- Holds a row of six loose firebricks in a welding table, and gives the welding current its way out.
- Datum: table centre, at ledge-top height; x right, y rear.
- Frame walls: inner faces at x = ±307.5 and y = 307.5 mm, root radius 7 mm. Ledges 45 mm wide and 5 mm thick run along them.
- Front wall: face at y = 2.5 mm. It can carry the front edge.
- Bricks: each 95 mm along x, 300 mm along y, 50 mm high. The row needs a few millimetres of play, must not spread, and needs 30 mm for fingers at its right end.
- Return lead: clamp or M10 lug, 250 A, reached from the right below the ledge.
- Load: 1,000 N spread over the bricks.
- Quantity: 300 a year.

Floor, end stops and cable connection can all come from one sheet: 3 mm S235, laser-cut and bent at 3 mm inside radius.

The flat floor is 574 mm long, 4 mm more than the row. Lips 20 mm high stop both ends; the tab's cut-out interrupts the right one. The left lip stands 2 mm from the frame wall, which leaves the finger room at the right. The tray is 297 mm deep and stops 8 mm short of the rear wall, clear of its root.

Between front wall and rear ledge the floor spans 260 mm. A load of 1,000 N over the bricks gives about 33 MPa.

At the right, a 50 mm wide tab is bent down between two 4 mm reliefs, which keep the bend from tearing the floor. It passes 5 mm inside the ledge and reaches 50 mm below it. Beside the 11 mm hole, 117 mm² of steel remains, so 250 A means 2.1 A/mm².

CAD program (CadQuery, mm):

```python
"""Brick tray. Origin: middle of the floor's underside, 12.5 mm left of the table's centre and 151 mm behind it."""

import cadquery as cq

TOP = 625
ANGLE = 50
ANGLE_T = 5  # thickness of the frame's angle
ROOT_ROOM = 8  # what lies flat on a ledge keeps this far from the upright
OPENING = TOP - 2 * ANGLE_T
TOE_X = TOP / 2 - ANGLE
BAR_T = 5
BAY = (OPENING - BAR_T) / 2
BRICKS = 6
BRICK_W = 95
BED_PLAY = 4  # along the row
TRAY_T = 3
BEND_R = 3
LIP_H = 20
FLOOR_L = BRICKS * BRICK_W + BED_PLAY  # flat, between the lips' bends
TRAY_W = BAY - ROOT_ROOM
BED_X = (FLOOR_L - OPENING) / 2 + ROOT_ROOM  # to the left; the gap at the right lets fingers lift a brick
TAB_W = 50
TAB_H = 55  # under the tray
TAB_HOLE = 11  # for an M10 cable lug, ISO 273
TAB_EDGE = 17
TAB_R = 5
TAB_GAP = 5  # to the ledge
RELIEF_W = 4
TAB_X = TOE_X - TAB_GAP - BED_X  # outer face, from the middle of the tray
TAB_ROOT_X = TAB_X - TRAY_T - BEND_R
RELIEF_X = TAB_ROOT_X - RELIEF_W / 2  # centre of the round end

outer_r = BEND_R + TRAY_T

# The floor of the brick bed; a lip at each end keeps the row shut and on the flat
bed = (
    cq.Workplane("XY", origin=(0, 0, TRAY_T))
    .box(FLOOR_L + 2 * BEND_R, TRAY_W, LIP_H, centered=(True, True, False))
    .edges("|Y and <Z")
    .fillet(BEND_R)
)
tray = (
    cq.Workplane("XY")
    .box(FLOOR_L + 2 * outer_r, TRAY_W, LIP_H, centered=(True, True, False))
    .edges("|Y and <Z")
    .fillet(outer_r)
    .cut(bed)
)

# The return tab is cut free between two reliefs and bent down
opening = (
    cq.Workplane("XY")
    .center(TAB_ROOT_X + TAB_H / 2, 0)
    .rect(TAB_H, TAB_W)
    .extrude(LIP_H)
)
reliefs = (
    cq.Workplane("XY")
    .center(RELIEF_X - RELIEF_W / 2 + TAB_H / 2, 0)
    .rarray(1, TAB_W + RELIEF_W, 1, 2)
    .slot2D(TAB_H, RELIEF_W)
    .extrude(LIP_H)
)
tab = (
    cq.Workplane("XZ")
    .moveTo(RELIEF_X, 0)
    .lineTo(TAB_ROOT_X, 0)
    .tangentArcPoint((TAB_X - TRAY_T, -BEND_R), relative=False)
    .lineTo(TAB_X - TRAY_T, -TAB_H)
    .lineTo(TAB_X, -TAB_H)
    .lineTo(TAB_X, -BEND_R)
    .tangentArcPoint((TAB_ROOT_X, TRAY_T), relative=False)
    .lineTo(RELIEF_X, TRAY_T)
    .close()
    .extrude(TAB_W / 2, both=True)
    .edges("|X and <Z")
    .fillet(TAB_R)
)
lug_hole = (
    cq.Workplane("YZ", origin=(TAB_X, 0, TAB_EDGE - TAB_H))
    .circle(TAB_HOLE / 2)
    .extrude(-TRAY_T)
)

result = tray.cut(opening).cut(reliefs).union(tab.cut(lug_hole))
```
